Each of a rail cart's two windscreens stands on a pair of these supports. Datum: the bolt point on top of the front frame's crossbar; x forward, z up.

- Crossbar: flat top at z = 0, from x = −15 to +15 mm, with one M6 bolt down through the datum.
- Screen: 3 mm polycarbonate. Its front face meets z = 0 at x = −53 and leans back 13° toward the rider.
- Screen bolts: two M5, 88 and 166 mm up the screen's slope from that line.
- Wind: 80 km/h in all puts 48 N on a 340 × 400 mm screen, half on each support, 213 mm up the slope.
- Outdoors, in the riders' view.
- 80 a year.

One bend turns a flat strip into the whole support: a foot on the bar, and a leg that follows the screen's slope. I cut it from 6 mm 5052, 22 mm wide to block little of the view, and fold it with a 9 mm inside radius.

The wind's 24 N at 213 mm make 5.1 Nm. On the full strip of 132 mm³ that is 39 MPa. At the 6.6 mm foot hole the moment is at most 5.4 Nm on the 92 mm³ that remain, 58 MPa; 5052-H32 yields near 190.

The foot reaches back to the bend, 53 mm behind the bolt, and ends 2 mm short of the bar's front edge. The leg runs 180 mm up the slope, 14 mm past the upper screw. It lies in front of the screen, so a headwind presses the screen away from it and onto the two bolts. Their holes are 5.5 mm. Tumbling rounds the edges before anodising.

The model, in build123d:

```python
"""Screen stay. Its foot stands on the top bar, about the bolt."""

import math
from build123d import *

SMALL = 30
POST_X = 835
SCREEN_LEAN = 13
SCREEN_STAY_X = 782
SCREEN_STAY_T = 6
SCREEN_STAY_WIDE = 22
SCREEN_SCREWS = (88, 166)
Y = (0, 1, 0)
Z = (0, 0, 1)
RIGHT = (0, -1, 0)
CLEAR = {3: 3.4, 4: 4.5, 5: 5.5, 6: 6.6, 8: 9, 10: 11, 12: 13.5, 16: 17}


def polar(r, degrees):
    return r * math.cos(math.radians(degrees)), r * math.sin(math.radians(degrees))


def about(middle, size):
    return middle - size / 2, middle + size / 2


def outline(*points):
    """A closed outline; a third number rounds that corner."""
    with BuildSketch(mode=Mode.PRIVATE) as shape:
        Polygon(*[p[:2] for p in points], align=None)
        for p in points:
            if len(p) > 2 and p[2]:
                fillet(shape.vertices().sort_by_distance((*p[:2], 0))[0], p[2])
    return shape.sketch


def folded(points, t, r=None):
    """The section of a sheet that lies left of a line, bent at its corners with inside radius r."""
    r, line = r or t, [Vector(*p) for p in points]
    ways = [(b - a).normalized() for a, b in zip(line, line[1:])]
    near, far = [], []
    for p, a, b in zip(line, [ways[0], *ways], [*ways, ways[-1]]):
        turn = a.cross(b).Z
        q = p + Vector(Z).cross(a + b) * (t / (1 + a.dot(b)))
        radii = (0, 0) if abs(turn) < 1e-9 else (r + t, r) if turn > 0 else (r, r + t)
        near.append((p.X, p.Y, radii[0]))
        far.append((q.X, q.Y, radii[1]))
    return outline(*near, *far[::-1])


def along_y(sketch, span, mode=Mode.ADD):
    """Extrudes a sketch in (x, z)."""
    extrude(Plane.XZ.offset(-span[0]) * sketch, span[1] - span[0], dir=Y, mode=mode)


def rods(points, way, d, long, mode=Mode.ADD):
    with Locations([Plane(p, z_dir=way) for p in points]):
        Cylinder(d / 2, long, align=(Align.CENTER, Align.CENTER, Align.MIN), mode=mode)


def holes(points, way, d, deep):
    rods(points, way, d, deep, Mode.SUBTRACT)


def through(points, way, d, long):
    """Holes of that length, centred on the points."""
    holes([Vector(p) - Vector(way) * long / 2 for p in points], way, d, long)


SCREEN_PLANE = Plane((SCREEN_STAY_X - POST_X, 0, 0), x_dir=RIGHT, z_dir=(-polar(1, SCREEN_LEAN)[0], 0, -polar(1, SCREEN_LEAN)[1]))  # on a stay; z looks at the rider

tip = SCREEN_PLANE.from_local_coords((0, SCREEN_SCREWS[1] + 14, 0))
with BuildPart() as stay:
    along_y(folded([(tip.X, tip.Z), (SCREEN_STAY_X - POST_X, 0), (SMALL / 2 - 2, 0)], SCREEN_STAY_T, 1.5 * SCREEN_STAY_T), about(0, SCREEN_STAY_WIDE))
    holes([(0, 0, 0)], Z, CLEAR[6], SCREEN_STAY_T)
    through([SCREEN_PLANE.from_local_coords((0, v, 0)) for v in SCREEN_SCREWS], SCREEN_PLANE.z_dir, CLEAR[5], 3 * SCREEN_STAY_T)

result = stay.part
```
